The front of a cart's control box is also part of the cart's side. It carries the operator's controls and must keep washing water out.

Datum: the box's vertical centreline and the top of the rail, in mm.
- Threads M6 in the box's frame: x ±102 and ±306, at heights 70.5 and 378.5.
- A foam strip 17 wide runs round the frame, 636 wide outside, from height 62 to 387. It must be pressed evenly from 6 to 4 thick.
- Side panels begin at x ±327; the frame's edge above is at 388.
- Touch screen: body 163 x 223, front bezel 180 x 240, centre at x -185, height 225; 1 kg.
- Key switch for a standard 22.5 hole: x 100, height 220.
- Aerial with an M16 stem: x 215, height 325.

One person removes it for service. 50 a year.

The foam seals only if the sheet stays flat between screws that are 204 mm apart along the top and bottom and 154 mm at the ends, with a large hole cut for the screen. I take 3 mm DC01, which still gives a cover that one person can lift.

With screws at the corners alone, it does not stay flat at the ends. Foam pressed by a third pushes back with about 0.05 N/mm², which is 0.85 N per mm of strip. Beside the screen the sheet is only 58 mm wide (I = 58 x 3³ / 12 = 131 mm⁴), and over 308 mm that load would bow it by 5 x 0.85 x 308⁴ / (384 x 210 000 x 131) = 3.6 mm. The foam eases as the sheet bows, so it settles near 1.5 mm and leaves the foam about 5.5 mm thick there instead of 4. So the cover has a screw in the middle of each end too, at x ±309.5 and height 224.5. Over 154 mm the bow is a sixteenth, 0.2 mm. Above and below the screen the sheet is about 50 mm wide, and the same sum over 204 mm gives 0.8 mm. As the sheet runs on past the screws, about half of that remains, and the foam is some 4.4 mm thick there, still pressed by a quarter.

The foam alone does not stop the screws at 4 mm either. Each of the ten gets a spacer sleeve 4 mm long and 10 mm outside, set in a hole in the foam. Each also gets a sealing washer under its head, as the lower threads at x ±102 open into the box. I ask the designer of frame and foam for two more M6 threads, at x ±309.5 and height 224.5, and for a 10 mm hole in the foam at each of the ten screws.

It is a plain laser-cut sheet of 650 x 325 mm with no folds, and it covers the foam over the strip's full width. It leaves 2 mm to the panels at each side and 1 mm to the edge above, and the corners are rounded to 4 mm.

The screen's opening is 164 x 224 mm: half a millimetre of play round the body, with 8 mm of bezel over each edge to hide the cut. Key switch and aerial have round holes of 22.5 and 16.5 mm. Ten 6.6 mm holes let the M6 screws find their threads. Powder coating protects it from the washing water.

CAD program (CadQuery, mm):

```python
"""Box cover."""

import cadquery as cq

HEIGHT = 470
DECK_T = 12
BAND = (70, 40, 5)  # channel: height, flange, wall
UNDER_DECK = HEIGHT - DECK_T
UNDER_BAND = UNDER_DECK - BAND[0]
SEAM = 1
PANEL_TOP = UNDER_BAND - 1
BAY = 326  # half the length of the bay between the wheels
PILOT_HOLE = 22.5
COVER_T, COVER_Z = 3, (62, PANEL_TOP)
SCREEN, SCREEN_AT, KEY_AT = (180, 240), (-185, 225), (100, 220)
AERIAL_AT = (215, 325)
AERIAL_HOLE = 16.5
BOX_FRAME = (636, 17, 6)
CLEAR = {3: 3.4, 4: 4.5, 5: 5.5, 6: 6.6, 8: 9, 10: 11, 12: 13.5, 16: 17.5, 20: 22}  # ISO 273 medium
SIGNS = (1, -1)
COVER_MID, COVER_H = sum(COVER_Z) / 2, COVER_Z[1] - COVER_Z[0]
COVER_SCREWS = [(y, COVER_MID + s * (COVER_H - BOX_FRAME[1]) / 2) for y in range(-306, 307, 204) for s in SIGNS]
COVER_SCREWS += [(s * (BOX_FRAME[0] - BOX_FRAME[1]) / 2, COVER_MID) for s in SIGNS]  # the middle of each end

screen = (
    cq.Workplane("XY")
    .center(*SCREEN_AT)
    .rect(SCREEN[0] - 16, SCREEN[1] - 16)
    .extrude(COVER_T)
    .edges("|Z")
    .fillet(2)
)

result = (
    cq.Workplane("XY")
    .center(0, COVER_MID)
    .rect(2 * (BAY - SEAM), COVER_H)
    .extrude(COVER_T)
    .edges("|Z")
    .fillet(4)
    .cut(screen)
    .faces(">Z")
    .workplane(origin=(0, 0, 0))
    .pushPoints(COVER_SCREWS)
    .hole(CLEAR[6])  # each screw has a sealing washer, and a 4 mm spacer sleeve in the foam
    .pushPoints([KEY_AT])
    .hole(PILOT_HOLE)
    .pushPoints([AERIAL_AT])
    .hole(AERIAL_HOLE)
)
```
